A mower's cover frame needs its left front upper member, 500 a year, joining a 30 mm square front post to a 30 mm square rear member; if the 145 kg machine rolls over, it may carry half the weight, 710 N, at mid-length. Distances run back along the top from the front corner: the post meets the rail there at an included angle of 101.6 degrees, and the rear member begins at 425 mm, bending 24.1 degrees downward. A side panel lies against the outer face with an M5 screw at 314 mm, 8 mm below the top; a hood takes M5 screws in the inner face at 75 and 250 mm, 15 mm down; and a cable connector with a 5.7 mm barbed stem, made for a 2 mm wall, plugs into the underside at 198 mm.

Both neighbours are 30 mm square, so a 30 × 30 × 2 tube in S235 lets every face run through flush. Each joint is shared equally: the saw cuts are 39.2 degrees off square at the post and 12.05 degrees at the rear member, so the cut faces match and weld all round. The side panel runs on across the rear joint, so the weld on that outer face is ground flush.

As a simply supported beam it sees 710 × 0.425 / 4 = 75 N m. With the connector's hole taken out of the lower wall, the modulus is about 1,610 mm³ and the stress 47 MPa.

A 2 mm wall is thin for an M5 thread, so the three screw holes are 7.2 mm for rivet nuts, with a shallow countersink that sinks their heads and lets the panel lie flat. The connector's stem snaps into a plain 6 mm hole.

CAD program (CadQuery, mm):

```python
"""Left front top rail.

x runs back from the front corner; y = z = 0 is the tube's axis, 15 mm below the top. The outer face is at -y.
"""

import cadquery as cq
from math import dist, radians, tan

NUT_HOLE = 7.2
NUT_SINK = 8.2


def tand(a): return tan(radians(a))


RAIL, TUBE_WALL, TUBE_R = 50, 2, 3
RAIL_Z = 272
RAIL_TOP = RAIL_Z + RAIL
NOSE = -386
TUBE = 30
POST_LEAN, FRONT_SLOPE, REAR_SLOPE = 3, 14.6, 9.5
BROW_Z, APEX_X = 481, 17
BROW = (NOSE - (BROW_Z - RAIL_TOP) * tand(POST_LEAN), BROW_Z)
APEX = (APEX_X, BROW_Z + (APEX_X - BROW[0]) * tand(FRONT_SLOPE))
SCREW_EDGE = 8
FRONT_RAIL_SCREW = 314
HOOD_SCREWS, FLANGE_SCREW_DROP = (75, 250), 15
CLIP_HOLE = 6
FRONT_RAIL_CLIP = 198

h = TUBE / 2
brow, apex = (90 + POST_LEAN - FRONT_SLOPE) / 2, (FRONT_SLOPE + REAR_SLOPE) / 2
length = dist(BROW, APEX)


def bar(w, r):
    """A square bar with rounded edges, overlong at both ends."""
    return (
        cq.Workplane("YZ", origin=(-RAIL, 0, 0))
        .rect(w, w)
        .extrude(length + 2 * RAIL)
        .edges("|X")
        .fillet(r)
    )


# side view between the two bevelled ends, taller than the tube
bevels = (
    cq.Workplane("XZ")
    .polyline([
        ((h - TUBE) * tand(brow), TUBE),
        (length - (h - TUBE) * tand(apex), TUBE),
        (length - (h + TUBE) * tand(apex), -TUBE),
        ((h + TUBE) * tand(brow), -TUBE),
    ])
    .close()
    .extrude(TUBE, both=True)
)

tube = bar(TUBE, TUBE_R).cut(bar(TUBE - 2 * TUBE_WALL, TUBE_R - TUBE_WALL)).intersect(bevels)

# rivet nut in the outer face
tube = (
    tube.copyWorkplane(cq.Workplane("XZ", origin=(0, -h, 0)))
    .pushPoints([(FRONT_RAIL_SCREW, h - SCREW_EDGE)])
    .cskHole(NUT_HOLE, NUT_SINK, 90, depth=TUBE_WALL + 1)
)

# rivet nuts for the hood in the inner face
tube = (
    tube.copyWorkplane(cq.Workplane("ZX", origin=(0, h, 0)))
    .pushPoints([(h - FLANGE_SCREW_DROP, x) for x in HOOD_SCREWS])
    .cskHole(NUT_HOLE, NUT_SINK, 90, depth=TUBE_WALL + 1)
)

# clip hole in the underside
tube = (
    tube.copyWorkplane(cq.Workplane("YX", origin=(0, 0, -h)))
    .pushPoints([(0, FRONT_RAIL_CLIP)])
    .hole(CLIP_HOLE, TUBE_WALL + 1)
)

result = tube
```
